- Mounts a servo motor on a linear module's drive housing, sets the short belt's tension and closes the belt's openings at every setting.
- Heights are from the drive shaft's axis, depths from the housing's outer face; mm.
- Housing face: 82 wide, from −46 to 40, M4 threads at (±36.5, ±26); the upper pair also holds a jack. A 74 diameter pulley pocket round the axis opens upward.
- Guard box above: 70 wide, up to 115, set back 0.5. Its belt opening reaches 104.
- Motor: axis at 83.1, adjustable ±2. Pilot 50 x 3, four M5 clearance holes on a 70 circle at 45°, flange 7.5 thick, shaft 30 long.
- Motor pulley: up to 32 diameter, fitted to the motor first. It reaches from 21.5 inside the face to 3.5 outside.
- The belt pulls the motor down with at least 276 N when the drive shaft carries its full 9.5 N m, 13 inside the face.
- Frame at −48.
- 500 a year.

Thickness is settled by the motor. At 8 mm, its 30 mm shaft still reaches 22 mm inside the line of the housing's face, just past the pulley's end at 21.5. An M5 x 16 screw, through the 7.5 mm flange and a 1 mm washer, gets 7.5 mm of thread and doesn't stick out toward the guard box.

Strength is no problem. The belt's 276 N acts 17 mm from the plate's middle. Even if the 20 mm of metal beside the pilot bore took all of that, it would see 4,692 / (20 x 8²/6) = 22 MPa.

The 50 mm bore goes right through, so the motor goes in with its pulley on. Four closed slots give 2 mm of travel each way, and the plate can't drop off when the screws are slack.

Its lower edge at −41 still overlaps the pulley pocket by 2 mm at the highest setting. Above the housing it narrows to the box's 70 mm.

It is milled from 6061-T6 flat bar, with the pilot bore and threads cut in the set-up that faces the motor's seat.

CAD program (OpenSCAD, mm):

```openscad
// Motor plate. The origin is on the drive shaft's axis and y is up.
// z = 0 is the motor's seat; the housing's outer face is at z = -8.

$fn = 96;

CAP_T = 5;
BASE_L = 825;
BASE_END = CAP_T + BASE_L;
SHORT_PITCH = 3;
SHORT_L = 318;
SMALL_TEETH = 28;
LARGE_TEETH = 70;
SMALL_R = SMALL_TEETH * SHORT_PITCH / (2 * PI);
LARGE_R = LARGE_TEETH * SHORT_PITCH / (2 * PI);
DRIVE_X = 885;
SHORT_RUNS = SHORT_L - PI * (SMALL_R + LARGE_R);
MOTOR_Z = (SHORT_RUNS + sqrt(pow(SHORT_RUNS, 2) - 8 * pow(LARGE_R - SMALL_R, 2))) / 4;  // over the drive shaft
PLATE_T = 14;
HOUSING_HALF = DRIVE_X - BASE_END - PLATE_T;
CORNER = 2;
BOX_W = 70;
MOTOR_PLATE_T = 8;
MOTOR_PLATE_TOP = MOTOR_Z + 32;
MOTOR_PLATE_LOW = -41;
MOTOR_PLATE_STEP = 32;
LIFT = 2;  // it slides this far up or down
LOCK_X = 36.5;
LOCK_Z = 26;
LOCK_SCREWS = [for (b = [-1, 1], a = [-1, 1]) [a * LOCK_X, b * LOCK_Z]];
LOCK_SLOT_W = 4.5;  // M4 clearance
STEP_R = 8;
MOTOR_PILOT = 50;
MOTOR_CIRCLE = 70;
MOTOR_SCREWS = [for (a = [45, 135, 225, 315]) MOTOR_CIRCLE / 2 * [cos(a), sin(a)]];
MOTOR_SCREW_D = 5;

// An outline from the corners [u, v] of its right half.
module symmetric(half) {
    n = len(half);
    polygon(concat(half, [for (i = [n - 1:-1:0]) [-half[i][0], half[i][1]]]));
}

module motor_plate_outline() {
    step = HOUSING_HALF - BOX_W / 2;
    // outer corners
    offset(r = CORNER) offset(delta = -CORNER)
        // inner corners at the step
        offset(r = -STEP_R) offset(delta = STEP_R)
            symmetric([
                [HOUSING_HALF, MOTOR_PLATE_LOW],
                [HOUSING_HALF, MOTOR_PLATE_STEP],
                [BOX_W / 2, MOTOR_PLATE_STEP + step],
                [BOX_W / 2, MOTOR_PLATE_TOP]
            ]);
}

module lock_slots() {
    for (p = LOCK_SCREWS)
        translate(p)
            hull()
                for (y = [-LIFT, LIFT])
                    translate([0, y]) circle(d = LOCK_SLOT_W);
}

module motor_holes() {
    translate([0, MOTOR_Z]) {
        circle(d = MOTOR_PILOT);
        for (p = MOTOR_SCREWS)
            translate(p) circle(d = MOTOR_SCREW_D);
    }
}

translate([0, 0, -MOTOR_PLATE_T])
    linear_extrude(height = MOTOR_PLATE_T)
        difference() {
            motor_plate_outline();
            lock_slots();
            motor_holes();
        }
```
